A 5 kg battery must stay put in the plastic box of a robot that gets lifted and tilted. Please design what holds it on the box's floor.

Take the midpoint between the two rear floor screws as origin. The M5 floor screws are at 45 mm to either side, at 0 and at 205 mm ahead. The battery is 130 mm wide, 195 mm long and 160 mm high, with its centre 47.5 mm ahead. A 25 mm webbing strap goes over it at that centre and needs an anchor on each side. Under the battery lies a 5 mm foam pad, with 12 mm holes for the heads of the rear screws, which are 2.8 mm high. In front, from 147 to 217 mm, the foot of an electronics plate lies on your part and shares the front screws. Two screw heads, 5.7 mm across and 1.7 mm high, stick out below that foot at 176 mm ahead, 45 mm to either side.

The box is 151 mm wide inside at its narrowest, and its rear wall is 66 mm behind the origin. Socket nuts begin 223 mm ahead. We build 100 a year.

The battery has to be held at the sides and the rear, and strapped down; the electronics plate stops it in front. A single folded sheet does this at 100 a year without any tool of its own. It is 5052 aluminium, 2 mm thick, which bends well and doesn't rust.

Two side walls and a rear wall, all 36 mm high, leave 2 mm round the battery, enough to lower it in. The side walls stop short of the rear one, so the bends never meet and the corners need no welding. Each side wall has a slot of 28 × 4 mm for the strap, halfway along the battery, so the strap pulls straight down on it.

The floor runs on to 217 mm, under the electronics plate, and the same four screws hold everything to the box. Two 8 mm holes let the screw heads sink into the sheet. At 1.7 mm they stay within its thickness, and the plate lies flat.

The part in CadQuery (millimetres):

```python
"""Battery tray. Origin: on its underside, 110 mm ahead of the midpoint between the rear floor screws; y points ahead, z up."""

import math
import cadquery as cq

M5_CLEAR = 5.5
SUPPORT_Y = (-110, 95)
FLOOR_SCREW_X = 45
SHEET = 2
SHEET_R = 2
BATTERY_Y = -62.5
TRAY_W, TRAY_REAR, TRAY_FRONT, TRAY_H, TRAY_SIDE_L = 134, -162, 107, 36, 160
STRAP_SLOT = (28, 4)
STRAP_Z = 22
DRIVER_Y = 66
DRIVER_SCREW_X = 45
DRIVER_HEAD_ROOM = 8

FLOOR_SCREWS = [(s * FLOOR_SCREW_X, y) for y in SUPPORT_Y for s in (1, -1)]
DRIVER_SCREWS = [(s * DRIVER_SCREW_X, DRIVER_Y) for s in (1, -1)]
TRAY_FLAT = TRAY_W / 2 - SHEET_R - 2


def flange(x, height, plane):
    """Side view of a sheet flange that rises with its inside at x, from the start of its bend."""
    way = math.copysign(1, x)
    return (
        plane.moveTo(x - way * (SHEET_R + 3), 0)
        .lineTo(x - way * SHEET_R, 0)
        .tangentArcPoint((x + way * SHEET, SHEET + SHEET_R), relative=False)
        .lineTo(x + way * SHEET, height)
        .lineTo(x, height)
        .lineTo(x, SHEET + SHEET_R)
        .tangentArcPoint((x - way * SHEET_R, SHEET), relative=False)
        .lineTo(x - way * (SHEET_R + 3), SHEET)
        .close()
    )


tray = cq.Workplane("XY", origin=(0, TRAY_REAR + SHEET_R, 0)).box(
    2 * TRAY_FLAT, TRAY_FRONT - TRAY_REAR - SHEET_R, SHEET, centered=(True, False, False)
)
for s in (1, -1):
    side = cq.Workplane("XZ", origin=(0, BATTERY_Y + TRAY_SIDE_L / 2, 0))
    tray = tray.union(flange(s * TRAY_W / 2, TRAY_H, side).extrude(TRAY_SIDE_L))
rear = cq.Workplane("YZ", origin=(-TRAY_FLAT, 0, 0))
tray = tray.union(flange(TRAY_REAR, TRAY_H, rear).extrude(2 * TRAY_FLAT))

strap_slot = (
    cq.Workplane("XY", origin=(0, BATTERY_Y, STRAP_Z))
    .box(2 * TRAY_W, *STRAP_SLOT)
    .edges("|X")
    .fillet(1)
)
tray = (
    tray.cut(strap_slot)
    .copyWorkplane(cq.Workplane("XY", origin=(0, 0, SHEET)))
    .pushPoints(FLOOR_SCREWS)
    .hole(M5_CLEAR)
    .copyWorkplane(cq.Workplane("XY", origin=(0, 0, SHEET)))
    .pushPoints(DRIVER_SCREWS)
    .hole(DRIVER_HEAD_ROOM)
)

result = tray
```
